Design the seat for the lift motor on a robot's forearm; 400 are needed a year. The motor has a 40 mm square flange, 5 mm thick, with a 30 mm pilot and two M4 screws, on a 46 mm circle at 45°, that come from the motor's side. It is 102 mm tall, weighs 0.64 kg and has 115 mm of height above the arm. Its shaft points down through a 45 mm wide window in the arm's top, and four M4 threads lie at ±12 mm along the arm and ±27 mm across it, from the motor's axis. The belt runs along the arm, pulls with 60 N, and needs 2 mm of adjustment each way. The arm accelerates hard in every horizontal direction, in dry air.

The motor's two screws come from above, so the plate itself must be their nut. That sets the thickness: 5 mm of S235 gives an M4 thread seven turns, and motor and plate together stand 107 mm high, within the 115. Thinner sheet would need welded or pressed nuts. I laser cut it, drill and tap it in a jig and zinc plate it.

Four slots, 4.5 mm wide, run along the arm and let the plate slide 2 mm each way. The plate measures 44 × 68 mm. Across the arm its screws stand 27 mm out, so their 9 mm washers clear the motor's side by 2.5 mm and a key reaches them with the motor in place. At 2.5 N m they hold about 4 × 3,100 × 0.15 = 1,900 N by friction, so the 60 N belt can't shift the plate. The 30.5 mm hole clears the motor's pilot.

CAD program (build123d, mm):

```python
"""Small motor plate."""

import math
from functools import cache
from types import SimpleNamespace as Sizes
from build123d import *

CLEAR = {3: 3.4, 4: 4.5, 5: 5.5, 8: 9}
PANEL_PLAY = 0.5  # on the diameter of a cut hole that takes a fitting or a motor's pilot
FRAME_40 = dict(side=40, flange=5, pilot=30, pcd=46, holes=2, m=4, shaft=8, shaft_l=25)
J3_MOTOR = Sizes(**FRAME_40, stator=48, brake=34)
MOTOR_PLATE_T, TENSION = 5, 2  # the plates slide this far each way to tension the belts
SMALL_PLATE = Sizes(motor=J3_MOTOR, size=(44, 68), corner=4, slots=(24, 54), m=4)


def ring(d, n, start=0, x=0):
    """n points on a circle."""
    turns = [math.radians(start + 360 * k / n) for k in range(n)]
    return [(x + d / 2 * math.cos(a), d / 2 * math.sin(a)) for a in turns]


def corners(size, x=0, y=0):
    return [(x + i * size[0] / 2, y + j * size[1] / 2) for i, j in ((-1, -1), (1, -1), (1, 1), (-1, 1))]


UP = (Align.CENTER, Align.CENTER, Align.MIN)


def holes(points, d, z0, z1):
    with Locations(*[(x, y, min(z0, z1)) for x, y in points]):
        Cylinder(d / 2, abs(z1 - z0), align=UP, mode=Mode.SUBTRACT)


def motor_screws(motor):
    return ring(motor.pcd, motor.holes, 45)


def motor_plate(s):
    with BuildPart() as plate:
        with BuildSketch():
            RectangleRounded(*s.size, s.corner)
            Circle((s.motor.pilot + PANEL_PLAY) / 2, mode=Mode.SUBTRACT)
            with Locations(*corners(s.slots)):
                SlotCenterToCenter(2 * TENSION, CLEAR[s.m], mode=Mode.SUBTRACT)
        extrude(amount=MOTOR_PLATE_T)
        holes(motor_screws(s.motor), s.motor.m, 0, MOTOR_PLATE_T)
    return plate.part


@cache
def make_small_motor_plate():
    return motor_plate(SMALL_PLATE)


result = make_small_motor_plate()
```
